- Joins a pin lifter's barrel to the chuck's vacuum bore and guides the push rod. One per lifter, 400 a year.
- Datum: the barrel's end face, forward positive.
- Barrel: 21 mm bore, free for 11.5 mm behind the datum. Two M3 cone-point screws, 90° apart, lie 4 mm behind it.
- Bellows flange, behind: a 15.57 mm spigot, 4.9 mm long, with a 1.5 mm seal ring on a 13.2 mm seat. It must not be twisted.
- Chuck: 24 H8 bore from 0.5 to 36.5 mm ahead, sealed by a 19 × 2.65 mm ring.
- A spring, 13.8 mm inside and 7.4 mm long, stands on the front end and touches the bore's floor.
- The 6.3 mm rod slides through a bush 10.5 mm outside and 13 mm long.
- Vacuum ahead pulls the part forward with 26 N. Up to 60 °C.

Because the bellows must not twist, the nose is pushed in straight and has no thread. Two dimples take the cone screws. They lie 0.1 mm ahead of the screws' axes, so tightening draws the shoulder against the barrel. They also sit beyond the seal bore, where the wall is over 5 mm thick.

It is turned from 6061-T6 and anodised. Spigot, 15.6 mm seal bore, bush seat and ring groove are cut in one chucking, which keeps the rod and both seals on one axis.

The ring groove is 19.8 mm across and squeezes the 2.65 mm cord about 20 % in the 24 mm bore. The bush seat ends in a shoulder, and the bellows' flange shuts the bush in from behind. Ahead of it the bore is 6.8 mm, so the rod touches only the bush. A 14.2 mm spigot at the tip grips the spring by 0.4 mm.

The part in OpenSCAD (millimetres):

```openscad
// Nose. Pushed straight into the barrel and over the bellows flange's seal ring. Two cones in its dimples draw it home and keep it from turning.
//
// z = 0 is the nose's rear end, 11.4 mm behind the barrel's end face, and +z points forward.
// Stations (names in _Y) count from the rear face of the lifter's body; the barrel's end face is at 170.5.

$fn = 96;
eps = 0.01;

LEAD_IN = 0.4;
EDGE = 0.3;
FIT = 0.03;                                 // clearance that comes off a spigot
SET_DRAW = 0.1;
BARREL_END_Y = 170.5;
CUFF_SEAT_D = 21;
CUFF_Y = 156;
NOSE_SCREW_Y = 166.5;
NOSE_SCREW_ANGLES = [225, 315];
NOSE_D = 24;
NOSE_SHOULDER_Y = 196;
NOSE_CHAMFER = 1.2;
STEP_D = 18;
STEP_END_Y = 200.5;
SPIGOT_D = 14.2;                            // opens the tip spring's first turn by 0.4
SPIGOT_HIGH = 1.2;
RING_Y = 191;
RING_SEAT_D = 19.8;
RING_GROOVE = 3.5;
NOSE_BORE_D = 6.8;
DIMPLE_D = 3;
DIMPLE_PILOT_D = 1;
DIMPLE_DEEP = 1.8;
BUSH_D = 10.5;
BUSH_SEAT = 18;
// the flange and its spigot in the nose
CUFF_THICK = 3;
CUFF_PLAY = 0.1;
SEAL_D = 15.6;
SEAL_LONG = 5;
NOSE_Y = CUFF_Y + CUFF_THICK + CUFF_PLAY;

// The section of a round piece, from [diameter, z] points.
module half_section(points) {
    polygon([for (p = points) [p[0] / 2, p[1]]]);
}

// A place on a round piece, with +z pointing away from its axis.
module radial(angle, r, z) {
    rotate([0, 0, angle]) translate([r, 0, z]) rotate([0, 90, 0]) children();
}

NOSE_LONG = STEP_END_Y + SPIGOT_HIGH - NOSE_Y;
NOSE_SEAT = BARREL_END_Y - NOSE_Y;
NOSE_FIT_D = CUFF_SEAT_D - FIT;
DIMPLE_Z = NOSE_SCREW_Y + SET_DRAW - NOSE_Y;
NOSE_INSIDE = [
    [SEAL_D + 2 * LEAD_IN, 0],
    [SEAL_D, 1],
    [SEAL_D, SEAL_LONG],
    [BUSH_D + 2 * LEAD_IN, SEAL_LONG],
    [BUSH_D, SEAL_LONG + LEAD_IN],
    [BUSH_D, BUSH_SEAT]
];
NOSE_OUTSIDE = [
    [SPIGOT_D - 2 * EDGE, NOSE_LONG],
    [SPIGOT_D, NOSE_LONG - EDGE],
    [SPIGOT_D, STEP_END_Y - NOSE_Y],
    [STEP_D - 4 * LEAD_IN, STEP_END_Y - NOSE_Y],
    [STEP_D, STEP_END_Y - NOSE_Y - 2 * LEAD_IN],
    [STEP_D, NOSE_SHOULDER_Y - NOSE_Y],
    [NOSE_D - FIT - 2 * NOSE_CHAMFER, NOSE_SHOULDER_Y - NOSE_Y],
    [NOSE_D - FIT, NOSE_SHOULDER_Y - NOSE_Y - NOSE_CHAMFER]
];

d = NOSE_D - FIT;
groove = RING_Y - NOSE_Y;

module dimple() {
    rotate_extrude() half_section([
        [0, eps],
        [DIMPLE_D, eps],
        [DIMPLE_D, 0],
        [DIMPLE_PILOT_D, (DIMPLE_PILOT_D - DIMPLE_D) / 2],
        [DIMPLE_PILOT_D, 0.3 * DIMPLE_PILOT_D - DIMPLE_DEEP],
        [0, -DIMPLE_DEEP]
    ]);
}

module nose() {
    difference() {
        rotate_extrude() half_section([
            [NOSE_BORE_D, NOSE_LONG],
            each NOSE_OUTSIDE,
            [d, groove + RING_GROOVE / 2],
            [RING_SEAT_D, groove + RING_GROOVE / 2],
            [RING_SEAT_D, groove - RING_GROOVE / 2],
            [d, groove - RING_GROOVE / 2],
            [d, NOSE_SEAT + EDGE],
            [d - 2 * EDGE, NOSE_SEAT],
            [NOSE_FIT_D, NOSE_SEAT],
            [NOSE_FIT_D, LEAD_IN],
            [NOSE_FIT_D - 2 * LEAD_IN, 0],
            each NOSE_INSIDE,
            [NOSE_BORE_D, BUSH_SEAT]
        ]);
        for (angle = NOSE_SCREW_ANGLES)
            radial(angle, NOSE_FIT_D / 2, DIMPLE_Z) dimple();
    }
}

nose();
```
